Two small fingers keep a glue syringe down in its heated seat and swing aside when it is changed; 600 are needed a year. Each turns on a 4 mm shoulder screw that stands 27 mm above the head's top face, 29 mm from the syringe's axis. Heights count from that face. The finger presses on the syringe's air adapter, which hooks under the syringe's flange and so keeps the air's 241 N off the fingers. Its flat top is a ring from 11 to 29 mm diameter at 13 mm; the adapter's stem rises inside it. A spring 5.5 mm across, 8 mm long when fitted, sits round the screw under its head and pushes down with 6 N. A plate stands 14.5 mm behind one of the pivots. The operator uses one thumb, on a head that is warm.

Screw and spring fix the hub: 27 mm less 8 mm for the spring puts its top at 19 mm. I make it 10 mm high, so a 4.1 mm hole guides it well against tilting, since the spring pushes on the pivot and the adapter pushes back further in.

The arm reaches 20 mm inward, to 9 mm from the syringe's axis. That gives 5.5 mm of bearing on the adapter's ring and stays 3.5 mm off its stem. The arm's underside is 4 mm above the hub's, so it lands on the adapter while the hub hangs lower beside it.

Behind the pivot a tab stands 20 mm high for the thumb, which swings the finger off and must lift it back on. The tail is 10 mm long and passes the plate behind. Once off the adapter, the finger drops 9 mm onto the head, and a smooth upright tab would give the thumb nothing to lift it by against the spring's 6 N. So the tab's top has a lip 3 mm thick that juts 2.5 mm out beyond the tail; its corners swing 13.1 mm from the pivot, still inside the plate's 14.5 mm. The corner under the lip has a 1.6 mm radius, like the other inside corners, for the cutter. The whole outline lies in one plane, so it is milled on its side from 6061-T6, 8 mm wide, and the pivot hole is drilled last. It is anodised black.

The part in OpenSCAD (millimetres):

```openscad
/*
Retainer. A sprung finger that keeps the syringe down in its seat; it takes no air thrust. A thumb swings it aside, and lifts it back on.

The origin lies on the pivot's axis at the hub's underside, 9 mm above the head's top face; the arm points to -x.
HEAD_H and SYRINGE_TOP count from the head's underside.
*/

$fn = 96;

HEAD_H = 109;
SYRINGE_FLANGE = 3;
SYRINGE_LIFT = 3;  // under the flange, for the adapter's hooks
SYRINGE_TOP = HEAD_H + SYRINGE_LIFT + SYRINGE_FLANGE;
ADAPTER_T = 7;
RETAINER_W = 8;
RETAINER_Z = 9;
RETAINER_H = 10;
RETAINER_REACH = 20;
RETAINER_TAIL = 10;
RETAINER_THUMB = 20;
RETAINER_LIP = 2.5;  // the thumb lifts the finger by it: length beyond the tail
RETAINER_LIP_T = 3;  // its thickness
PIVOT_D = 4;
FILLET_R = 1.6;
eps = 0.01;

lift = SYRINGE_TOP + ADAPTER_T - HEAD_H - RETAINER_Z;
lug = RETAINER_TAIL / 2;
lip_end = RETAINER_TAIL + RETAINER_LIP;
lip_low = RETAINER_THUMB - RETAINER_LIP_T;

// Side view, with rounded inner corners
module outline() {
    offset(r = -FILLET_R) offset(delta = FILLET_R)
        polygon([
            [-RETAINER_REACH, lift], [-7, lift], [-7, 0],
            [RETAINER_TAIL, 0], [RETAINER_TAIL, lip_low], [lip_end, lip_low],
            [lip_end, RETAINER_THUMB], [lug, RETAINER_THUMB],
            [lug, RETAINER_H], [-RETAINER_REACH, RETAINER_H]
        ]);
}

module finger() {
    difference() {
        rotate([90, 0, 0])
            linear_extrude(height = RETAINER_W, center = true)
                outline();
        translate([0, 0, -eps])
            cylinder(d = PIVOT_D + 0.1, h = RETAINER_H + 2 * eps);
    }
}

finger();
```
